- Purpose: holds a 172 mm rod antenna upright on the outside of a robot's plastic side wall.
- Datum: on the wall's face, directly behind the antenna's foot; x forward, y up the wall, z outward.
- Antenna: 35 g, axis at z = 13. It has a hexagon foot on a 16 mm sealing washer, and an M8 stud 14 mm long with a nut of 13 mm across flats underneath.
- Its cable leaves the stud downward and enters the wall through a 9 mm hole at x = 0, y = -27, which has a 14 mm rubber bush.
- The wall is 4 mm ASA, painted white, and gets no more holes.
- Load: a push of 20 N at the antenna's tip.
- Room: 40 mm outward from the wall.
- Sun, rain and frost.
- 150 a year.

No new holes in the wall means a bonded bracket. ASA is the wall's own plastic, so it bonds and moves with it, and it stands the sun. A hollow block in this number is printed, then painted. The bonded faces of bracket and wall are kept free of paint, or the bond is only as good as the paint's grip.

The shape is a hood: a 4 mm shelf with an 8.5 mm hole for the stud, and walls round a pocket 25 mm wide and 25 deep. The pocket is open below for the nut and a 13 mm tube spanner; an open-ended one has no room to turn. The cable hangs through the spanner while the nut is tightened, and is led into the wall afterwards. It also covers the cable's hole in the wall, so the cable never lies in the open.

The bracket reaches 47 mm down the wall for the sake of the bond. A 20 N push at the tip makes about 3.9 N m there, and roughly 0.5 MPa at the bond's edge.

It prints upside down, on the shelf. The pocket then opens upward and needs no support. The front side slopes out to a wider foot, and the side edges of the outer face are rounded by 2 mm.

CAD program (FreeCAD, mm):

```python
"""Antenna bracket. On the right wall, z outward; it is open below for the antenna's nut."""

import FreeCAD as App
import Part
from FreeCAD import Vector

WALL = 4
ROD_OUT = 13
ROD_BRACKET, ROD_BRACKET_W, ROD_ROOM = [(-17, 0), (13, 0), (33, -24), (33, -47), (-17, -47)], 29, 25  # from the foot, forward and upward

points = [Vector(x, y, 0) for x, y in ROD_BRACKET]
outline = Part.Face(Part.makePolygon(points + points[:1]))
bracket = outline.extrude(Vector(0, 0, ROD_BRACKET_W))

# the top edges, except those along x
edges = [e for e in bracket.Edges
         if abs(e.CenterOfMass.z - ROD_BRACKET_W) < 0.01 and e.BoundBox.YLength > 0.01]
bracket = bracket.makeFillet(2, edges)

y0 = ROD_BRACKET[-1][1]
room = Part.makeBox(ROD_ROOM, -WALL - y0, ROD_ROOM, Vector(-ROD_ROOM / 2, y0, 0))
bracket = bracket.cut(room)

hole = Part.makeCylinder(8.5 / 2, WALL, Vector(0, 0, ROD_OUT), Vector(0, -1, 0))
bracket = bracket.cut(hole)

result = bracket.removeSplitter()
Part.show(result)
```
